Closes the electronics on the back of a prosthetic knee's cylinder against splashes and dust. It meets a base of 27 × 79 mm with 4.5 mm corners, on a foam seal whose top is 2.2 mm above the base's back; a locating lip stands 1.65 mm inside the base's edge. Lengths count from the base's lower edge, heights from its back.

A battery 15.6 mm thick lies from 3 to 30 mm and reaches a height of 17.1 mm; it must not rattle. A circuit board follows, with two M2.5 standoffs on the centre line at 47.7 and 71.7 mm, 8.8 mm high. Its push switch, 6 mm off centre at 66.2 mm, gets a rubber button for a 6.5 mm hole, and its lamp, 6.5 mm off centre at 72.2 mm, a 2 mm light pipe. A motor lead in a 3 mm rubber sleeve enters at the lower edge, 8.3 mm off centre. Switch, lamp and lead all lie left of centre, seen from outside with the lower edge down. The shin's shell is close when the cylinder swings. 1,000 a year.

Room is tight, so the cover follows what lies under it: 17.8 mm high over the battery, then a slope down to 8.1 mm over the board, both counted from its own rim. From the base's back that is 20 and 10.3 mm. A plain box of full height would carry the extra bulk along its whole length.

ABS, moulded with a 1.5 mm wall, 1.4 mm in the slope, and 1.5 degrees of draft, suits a light cover with no load. The roof over the battery leaves 1.4 mm, which squeezes a 2 mm foam pad and keeps the cell still. Over the board, the roof rests on the two standoffs. Two M2.5 screws pull it down there, and that sets the squeeze of the rim's seal.

The holes for button and light pipe are straight through the flat roof, so the mould needs no slides for them. A notch 2.6 mm wide in the lower rim lets the lead in and squeezes its sleeve. Outer edges are rounded where the cover passes the shell and clothing.

The model, in build123d:

```python
"""Electronics cover. y = 0 lies 7 mm up from the base's lower edge; z = 0 is the cover's rim, 2.2 mm above the base's back."""

import math
from build123d import *

BOND = 0.05  # glue line
CLEAR = {2: 2.2, 2.5: 2.7, 3: 3.4, 4: 4.5, 5: 5.5, 6: 6.6}
BACK = 19.2
BOX_W, BOX_FOOT, BOX_TOP, BOX_R, BOX_WALL, BOX_HIGH = 27, -7, 72, 4.5, 1.5, 17.8  # electronics housing
SEAM_GAP = 0.7
BOARD_T = 0.8
BOARD_Z = 48.7
POSTS = (-8, 16)
POST_H = 6
BOARD_Y = BACK + BOX_WALL + 0.5
CELL_L = 27
CELL_Z = -3.8
TEACH = (-6, 10.5)
LAMP = (-6.5, 16.5)
BOOT_HOLE = 6.5
LENS_D = 2
ROOF = BOARD_Y + BOARD_T + POST_H + BOX_WALL - BACK
X = Vector(1, 0, 0)
FROM_FLOOR = (Align.CENTER, Align.CENTER, Align.MIN)


def rounded(corners):
    """A face through corners (x, y, radius)."""
    spots = [Vector(c[0], c[1]) for c in corners]
    edges, ends = [], []
    for k, spot in enumerate(spots):
        radius = corners[k][2] if len(corners[k]) > 2 else 0
        back, ahead = (spots[k - 1] - spot).normalized(), (spots[(k + 1) % len(spots)] - spot).normalized()
        half = math.radians(back.get_angle(ahead)) / 2
        reach = radius / math.tan(half)
        ends.append((spot + back * reach, spot + ahead * reach))
        if radius:
            edges.append(Edge.make_three_point_arc(ends[-1][0], spot + (back + ahead).normalized() * (radius / math.sin(half) - radius), ends[-1][1]))
    return flat(edges + [Edge.make_line(ends[k - 1][1], ends[k][0]) for k in range(len(ends))])


def flat(edges):
    face = Face(Wire.combine(edges)[0])
    return face if face.normal_at().Z > 0 else -face


def across(face, x0, x1, mode=Mode.ADD):
    """Extrudes a side view (y, z) from x0 to x1."""
    return extrude(Plane.YZ.offset(x0) * face, amount=x1 - x0, dir=X, mode=mode)


LEAD_X = -9.3  # the motor's lead runs up beside the cell
BOX_EDGE = 3
COVER_Z, NOTCH_W = BOX_WALL + SEAM_GAP, 2.6


def box_outline(inset):
    half = BOX_W / 2 - inset
    return rounded([(x, y, BOX_R - inset) for x, y in ((-half, BOX_FOOT + inset), (half, BOX_FOOT + inset), (half, BOX_TOP - inset), (-half, BOX_TOP - inset))])


def cover_body(inset):
    """The cover's outside, or the room in it: deep over the cell, shallow over the board."""
    step = CELL_Z + CELL_L + 2.5 - inset * 0.4
    with BuildPart() as body:
        extrude(box_outline(inset), amount=BOX_HIGH - inset, taper=1.5)
        low = ROOF - COVER_Z - inset
        across(rounded([(step - 2, BOX_HIGH + 2 - inset, 0), (step + 7.5, low, 2 + inset), (BOX_TOP + 1, low), (BOX_TOP + 1, 30), (step - 2, 30)]), -BOX_W, BOX_W, Mode.SUBTRACT)
        fillet(body.edges().filter_by(Axis.X).group_by(Axis.Z)[-1].sort_by(Axis.Y)[-1], BOX_R - inset)
        fillet(body.edges().filter_by(Axis.X).group_by(Axis.Z)[-1].sort_by(Axis.Y)[0], BOX_EDGE - inset)  # runs on all round the roof
    return body.part


def cover_holes():
    with BuildPart() as holes:
        for spot, d in [*(((0, z), CLEAR[2.5]) for z in POSTS), (TEACH, BOOT_HOLE), (LAMP, LENS_D + 2 * BOND)]:
            with Locations((spot[0], BOARD_Z + spot[1], ROOF - COVER_Z - 3)):
                Cylinder(d / 2, 4, align=FROM_FLOOR)
    return holes.part


def cover_notch():
    """The motor's lead comes in here."""
    with BuildPart() as notch:
        with Locations((LEAD_X + 1, BOX_FOOT + 1, 0)):
            Box(NOTCH_W, 4, NOTCH_W - SEAM_GAP, align=FROM_FLOOR)
    return notch.part


with BuildPart() as cover:
    add(cover_body(0))
    add(cover_body(BOX_WALL), mode=Mode.SUBTRACT)
    add([cover_holes(), cover_notch()], mode=Mode.SUBTRACT)

result = cover.part
```
